Half of a play-free shaft coupling between a motor and a ball screw. Measure from the face at the root of the jaws.
- Shaft: 5 mm, plain, reaching at least to that face.
- An equal hub faces it, turned by 90°, with the root faces 6.2 mm apart.
- Elastic spider between them: four legs of 47.5°, 16.1 mm outside, core 8.4 mm, 5.6 mm thick. It must sit under slight squeeze.
- A fixed ring stands 8 mm behind the root face. The collar that holds it reaches to 6.5 mm behind that face and is threaded M18 x 0.75 inside. From there on the housing's bore is 22 mm.
- Torque 0.15 N·m running, 0.35 N·m at most, both ways, at 1,350 rpm.
- The halves are pushed together unseen.
- The hub must come off without marking the shaft.
- 6,000 a year.

A marked shaft rules out a set screw, so the hub clamps. It is turned from 7075-T6 bar, which is strong enough for a small thread, and the jaws and slit are milled.

The body is 16.5 mm in diameter and 7.5 mm long, 0.5 mm short of the fixed ring. Its last 1 mm turns inside the collar, whose thread leaves 17.2 mm, so 0.3 mm is clear all round. Two jaws of 45° stand 5.5 mm out, so with the second hub they leave four gaps of 45°. Each 47.5° leg is squeezed by 2.5°. The flanks of the jaw tips have 0.8 mm lead-ins for the blind fit.

A 0.8 mm slit runs through the bore and leaves a hinge of 3.25 mm. One M2.5 screw closes it, 5.3 mm from the axis. With 1 kN in the screw, the leverage of 11.9 / 6.6 and a friction of 0.12, it holds 0.12 × 1,800 × 0.005 = 1.1 N·m. That is three times the largest torque, less what the hinge takes. The screw's head stands slightly outside the hub but clears the housing, and it ends 6 mm behind the root face, 0.5 mm short of the collar.

The part in build123d (millimetres):

```python
"""Coupling hub. x = 0 at the roots of the two jaws."""

import math
from build123d import *

LEAD_IN = 0.3
PLUS_X = (1, 0, 0)
SHAFT_D = 5
HUB_D = 16.5
HUB_LENGTH = 7.5
JAW_LENGTH, JAW_ANGLE, JAW_BORE = 5.5, 45, 9
JAW_LEAD_IN = 0.8  # on the flanks of jaws and legs, which meet unseen
SLIT_WIDTH, SLIT_END, HUB_SCREW_Z, HUB_SCREW_SEAT = 0.8, -5, 5.3, 2.5


def tan(degrees):
    return math.tan(math.radians(degrees))


def across(x):
    """The plane square to the axis at x."""
    return Plane.YZ.offset(x)


def outline(points, plane=Plane.XY, radius=0):
    """A polygon, rounded all round by radius, or at each point that has a radius as its third number."""
    with BuildSketch(plane) as sketch:
        with BuildLine():
            Polyline(*(point[:2] for point in points), close=True)
        make_face()
        if radius:
            fillet(sketch.vertices(), radius)
        for u, v, corner in (point for point in points if point[2:]):
            fillet(sketch.vertices().sort_by_distance((u, v, 0))[0], corner)
    return sketch.sketch


def turn(points, mode=Mode.ADD, at=(0, 0, 0), along=PLUS_X):
    """Revolves a half section, given as (distance along the axis, diameter) or (distance, diameter, corner radius)."""
    axis = Plane(at, z_dir=along)
    plane = Plane(at, x_dir=along, z_dir=axis.x_dir)
    revolve(outline([(x, d / 2, *corner) for x, d, *corner in points], plane), Axis(at, along), mode=mode)


def post(at, along, d, length, draft=0, mode=Mode.ADD, tip=0):
    """A boss, pin or cored hole that narrows by its draft and is rounded at its tip."""
    end = (length, d - 2 * length * tan(draft))
    turn([(0, 0), (0, d), (*end, tip) if tip else end, (length, 0)], mode, at, along)


def radial(angle):
    """The direction that leans from +Z toward -Y by this angle."""
    return Vector(0, -math.sin(math.radians(angle)), math.cos(math.radians(angle)))


def sectors(x, angles, span, radius):
    with BuildSketch(across(x)) as sketch:
        for angle in angles:
            with Locations(Rot(0, 0, angle)):
                Polygon((0, 0), (radius, -radius * tan(span / 2)), (radius, radius * tan(span / 2)), align=None)
    return sketch.sketch


def flank_lead_ins(x, way, middles, span, start):
    """Chamfers both flanks of each jaw or leg from this radius outward, at its end x, which faces this way along the axis."""
    for middle in middles:
        for side in (-1, 1):
            out = radial(middle + side * span / 2)
            plane = Plane(Vector(x, 0, 0) + out * start, x_dir=PLUS_X, z_dir=out)
            wedge = [(way, -side * (JAW_LEAD_IN + 1)), (way, side * 0.1), (-way * (JAW_LEAD_IN + 0.1), side * 0.1)]
            extrude(outline([(u, -v) for u, v in wedge], plane), HUB_D / 2, dir=out, mode=Mode.SUBTRACT)


middle = -HUB_LENGTH / 2
with BuildPart() as hub:
    turn([(-HUB_LENGTH, SHAFT_D + 2 * LEAD_IN), (-HUB_LENGTH, HUB_D - 2 * LEAD_IN), (LEAD_IN - HUB_LENGTH, HUB_D), (JAW_LENGTH - LEAD_IN, HUB_D), (JAW_LENGTH, HUB_D - 2 * LEAD_IN),
          (JAW_LENGTH, JAW_BORE + 2 * LEAD_IN), (JAW_LENGTH - LEAD_IN, JAW_BORE), (0, JAW_BORE), (0, SHAFT_D), (LEAD_IN - HUB_LENGTH, SHAFT_D)])
    extrude(sectors(0, (90, 270), 180 - JAW_ANGLE, HUB_D), JAW_LENGTH, mode=Mode.SUBTRACT)
    flank_lead_ins(JAW_LENGTH, 1, (90, 270), JAW_ANGLE, JAW_BORE / 2 - 1)
    with Locations((0, 0, SLIT_END)):
        Box(40, SLIT_WIDTH, HUB_D, align=(Align.CENTER, Align.CENTER, Align.MIN), mode=Mode.SUBTRACT)
    post((middle, HUB_SCREW_SEAT, HUB_SCREW_Z), (0, 1, 0), 4.8, HUB_D, mode=Mode.SUBTRACT)
    post((middle, 0, HUB_SCREW_Z), (0, 1, 0), 2.7, HUB_D, mode=Mode.SUBTRACT)
    post((middle, 0, HUB_SCREW_Z), (0, -1, 0), 2.5, HUB_D, mode=Mode.SUBTRACT)

result = hub.part
```
